- Fixed front part of a robot vacuum's top face. It hides the deck, frames two keys and keeps a lid's hinges in place.
- Datum: robot centre, x to the rear, z = 0 on the deck's top.
- Outside: a sprung rim of 163 mm inner radius, which can move 4 mm back.
- Behind: the lid, its top at z = 3, to be flush. The seam is centred on x = -69 and 1 mm wide.
- Turret ring: radius 45 at (-69, 0).
- Keys: together a 60 x 15 pill, long side across, centred at x = -133. Their 18 mm wide flanges top out at z = 0.4 and must not lift out.
- Hinge pins: 3 mm, centred at x = -79, z = -2, in bearings open above. Their middles lie at y = ±100 and ±120.
- Deck: 2.6 mm holes at (-112, ±72) and (-88, ±128), each in a 5.6 mm well with its floor at z = -5.
- Loads come from hands only. No fastener may show. 50,000 a year.

The panel has to look clean and hold down two things beneath it, so everything but the outline happens on its underside. It is moulded in ABS, with the cavity forming the textured face.

The plate is 2.2 mm thick with a radius of 156 mm, which leaves 3 mm when the rim is pushed back. A lip at the rim reaches down to the deck and leaves a 0.8 mm space under the plate. The key flanges have 0.4 mm of play under the plate, and the pill opening is only 0.3 mm larger than the keys all round, so the flanges can't pass.

Four bosses stand in the deck's wells and take 2.2 mm tapping screws from below. Their pilot holes end 1.5 mm under the top face. The rear pair can't stand over the deck's holes at (-88, ±128): centred 155.3 mm from the robot's centre, these bosses would stick out 1.8 mm past the panel's edge, and their pilot holes would break through it. So they stand at (-75, ±130), and the deck's designer is asked to move the two holes and their wells there, 13 mm to the rear and 2 mm outward. That must be done before the panel is made: on the deck as it is, these two bosses would stand on its top and hold the panel 5 mm too high. The wells then end 3.1 mm inside the panel's edge, clear of the hinges' bearings and of the screw bosses under the deck.

Four small posts end 0.15 mm above the hinge pins. They close the open bearings, so the hinges need no caps of their own. The half-round notch for the turret is 91 mm across, a 0.5 mm gap round the ring.

The model, in CadQuery:

```python
"""Front panel. Here z = 0 is the floor, and the deck's top lies at z = 73."""

import cadquery as cq


def both(*points):
    """Each point and its twin on the robot's other side."""
    return [(x, side * y) for x, y in points for side in SIDES]


SIDES = -1, 1
WALL = 2
DRAFT = 0.6
PLAY = 0.3
SMALL_PILOT = 1.75
SMALL_BOSS = 5
BODY_R = 170
TOP_Z = 76
DECK_Z = 73
PANEL_R, PANEL_T = 156, 2.2
PANEL_UNDER = TOP_Z - PANEL_T
SEAM_X, SEAM = -69, 1
KEY_X = -133
KEY_W = 15
KEY_PILL = 60
HINGE_X = SEAM_X - 10
HINGE_Y = 110
HINGE_Z = 71
HINGE_W = 16
HINGE_PIN = 3
HINGE_PIN_L = 3.5
PANEL_SCREWS = both((-112, 72), (-75, 130))  # the deck's rear holes and wells move here from (-88, 128)
CUP_Z = 66
TURRET = (SEAM_X, 0)
TURRET_RING_R = 45


def level(z):
    return cq.Workplane("XY", origin=(0, 0, z))


def screw_bosses(body, points, root, top, depth):
    """Bosses with the pilot holes of tapping screws, which enter at top."""
    posts = level(root).pushPoints(points).circle(SMALL_BOSS / 2).extrude(top - root, taper=DRAFT)
    pilots = level(top).pushPoints(points).circle((SMALL_PILOT + 0.05) / 2).extrude(depth, taper=DRAFT)
    lead_ins = level(top).pushPoints(points).circle(SMALL_PILOT / 2 + 0.3).extrude(0.4, taper=45)
    return body.union(posts).cut(pilots).cut(lead_ins)


def top_plate():
    """The round plate that the seam parts into panel and lid."""
    return (
        cq.Workplane("XZ")
        .polyline([
            (0, PANEL_UNDER),
            (PANEL_R - WALL, PANEL_UNDER),
            (PANEL_R - WALL + 0.1, DECK_Z),
            (PANEL_R, DECK_Z),
            (PANEL_R - 0.04, TOP_Z),
            (0, TOP_Z),
        ])
        .close()
        .revolve(360, (0, 0, 0), (0, 1, 0))
        .faces(">Z")
        .edges()
        .fillet(0.8)
        .cut(level(DECK_Z).center(*TURRET).circle(TURRET_RING_R + SEAM / 2).extrude(TOP_Z - DECK_Z))
    )


def make_front_panel():
    edge = SEAM_X - SEAM / 2
    beyond_seam = (
        cq.Workplane("XZ")
        .polyline([
            (edge, DECK_Z - 1),
            (BODY_R, DECK_Z - 1),
            (BODY_R, TOP_Z + 1),
            (edge - 1.4, TOP_Z + 1),
            (edge, TOP_Z - 0.4),
        ])
        .close()
        .extrude(BODY_R, both=True)
    )
    pill = (
        level(PANEL_UNDER)
        .center(KEY_X, 0)
        .slot2D(KEY_PILL + 2 * PLAY, KEY_W + 2 * PLAY, 90)
        .extrude(PANEL_T)
    )
    panel = top_plate().cut(beyond_seam).cut(pill)
    panel = screw_bosses(panel, PANEL_SCREWS, PANEL_UNDER, CUP_Z + WALL, depth=6.5)
    # Keepers over the hinge pins
    keepers = [
        (HINGE_X, y + side * (HINGE_W + HINGE_PIN_L + PLAY) / 2)
        for _, y in both((0, HINGE_Y))
        for side in SIDES
    ]
    return panel.union(
        level(PANEL_UNDER)
        .pushPoints(keepers)
        .rect(2.4, 2.4)
        .extrude(HINGE_Z + HINGE_PIN / 2 + 0.15 - PANEL_UNDER, taper=DRAFT)
    )


result = make_front_panel()
```
